Job: the scrubbing surface of a pool robot's roller half. A dealer must be able to change it while the roller stays in the robot.

It sits on a tube 45.7 mm across at 9 mm from the robot's middle plane and 48.8 mm at 158 mm. The tube's wall is 2.5 mm, with eight 4.2 mm holes at 23, 65, 107 and 149 mm, in two rows that lie 2.5 mm to one side of the centre line and 5.9 mm to the other. Between 8 and 160 mm the space is free, out to a radius of 45.5 mm.

The floor lies 41 mm from the axis when the tracks stand on it. The surface has to reach the floor and wipe it, yet the tracks must carry the robot, which weighs only 5 N under water: whatever stands straight under one roller half must fold at less than 1 N. Chlorinated water, tiles and concrete. 160,000 a year.

The piece has to be soft, open along one side and held without glue. I mould it in TPE of 60 Shore A as a sleeve with one lengthwise slit, 0.8 mm wide. Four studs with heads about 6 mm across stand on each side of the slit and button through the tube's holes, so the mat wraps on and peels off in place.

Twelve rows of fins reach a radius of 45 mm, 4 mm past the floor line, so they bend and wipe. Each row is split into five flaps that follow uneven ground. The fins taper from 1.6 to 1 mm. One row, 143 mm wide and about 18.5 mm long, buckles at π² × 3.5 × 26 / (4 × 18.5²) ≈ 0.7 N, under the limit.

Between them stand rows of ten short blades, set at 45° and ending at 41 mm, so they scrub without lifting the robot. The bore is 0.4 mm smaller than the tube and grips it.

The model, in FreeCAD:

```python
"""Roller sleeve. A mat that is wrapped round the tube and buttoned to it, so that it is changed with the roller in place. Rows of wide, slit fins alternate with rows of narrow, slanted ones."""

import math
import FreeCAD as App
import Part
from FreeCAD import Vector

WALL = 2.5
DRAFT = 0.6  # degrees: the tube's taper, which the bore follows
LEAN = math.tan(math.radians(DRAFT))
FLANGE_IN = 168.5
TUBE_R = 24.5
TUBE_START = 8
FIN_R, FIN_ROWS, FLAPS, BLADES, FIN_ROOT, FIN_TIP = 45, 12, 5, 10, 1.6, 1
SLEEVE_IN, SLEEVE_L, SLIT_Y, STUD_D = TUBE_START + 1, 149, 1.7, 4.2
STUDS = [(SLIT_Y + y, SLEEVE_IN + 14 + 42 * k) for y in (-4.2, 4.2) for k in range(4)]  # button both edges of a roller's mat to its tube
X, Y, Z = Vector(1, 0, 0), Vector(0, 1, 0), Vector(0, 0, 1)


def taper(radius, length):
    """What draft leaves of a radius after that length."""
    return radius - length * LEAN


def tube_radius(out):
    return taper(TUBE_R, FLANGE_IN - WALL - out)


def tube_cone(grow):
    """The tube's cone along the sleeve, grown all round, with its seam turned into the slit."""
    cone = Part.makeCone(tube_radius(start) + grow, tube_radius(end) + grow, SLEEVE_L, Vector(0, 0, start))
    return cone.rotated(Vector(), Z, 4)


def make_flap(low, high):
    """A wide fin along X, between two heights."""
    fin = [(root, -FIN_ROOT / 2), (FIN_R, -FIN_TIP / 2), (FIN_R, FIN_TIP / 2), (root, FIN_ROOT / 2)]
    points = [Vector(x, y, low) for x, y in fin]
    return Part.Face(Part.makePolygon(points + points[:1])).extrude(Vector(0, 0, high - low))


def make_blade(z):
    """A narrow, slanted fin along X, drafted by 1 degree toward its tip."""
    foot, tip = root - 0.4, FIN_R - 4
    loss = (tip - foot) * math.tan(math.radians(1))
    w, h = FIN_ROOT / 2, 10.5 / 2
    solid = Part.makeWedge(-w, foot, -h, -h + loss, -w + loss, w, tip, h, h - loss, w - loss)
    return solid.rotated(Vector(), Z, -90).rotated(Vector(), X, 45).translated(Vector(0, 0, z))


start, end, flap, blade = SLEEVE_IN, SLEEVE_IN + SLEEVE_L, SLEEVE_L / FLAPS, (SLEEVE_L - 6) / BLADES
root = tube_radius(end) + 0.3
flaps = [make_flap(start + flap * k + 0.6, start + flap * (k + 1) - 0.6) for k in range(FLAPS)]
blades = [make_blade(start + 3 + blade * (k + 0.5)) for k in range(BLADES)]
bore = tube_cone(-WALL)
holes = [Vector(math.sqrt((tube_radius(out) - WALL) ** 2 - y * y), y, out) for y, out in STUDS]  # where they open inside the tube
studs = [Part.makeCylinder(STUD_D / 2, WALL + 2, place - X, X) for place in holes]
head_r = (STUD_D + 2.2) / 2
heads = [Part.makeCone(head_r - 5 * math.tan(math.radians(20)), head_r, 5, place - X * 4, X).common(bore) for place in holes]

sleeve = tube_cone(2.6).cut(tube_cone(-0.2))
sleeve = sleeve.cut(Part.makeBox(FIN_R, 0.8, SLEEVE_L + 2, Vector(0, SLIT_Y - 0.4, start - 1)))
fins = flaps + [solid.rotated(Vector(), Z, 180 / FIN_ROWS) for solid in blades]
rows = [solid.rotated(Vector(), Z, 360 / FIN_ROWS * k) for k in range(FIN_ROWS) for solid in fins]
sleeve = sleeve.multiFuse(studs + heads)
sleeve = sleeve.multiFuse(rows)

result = sleeve
Part.show(result)
```
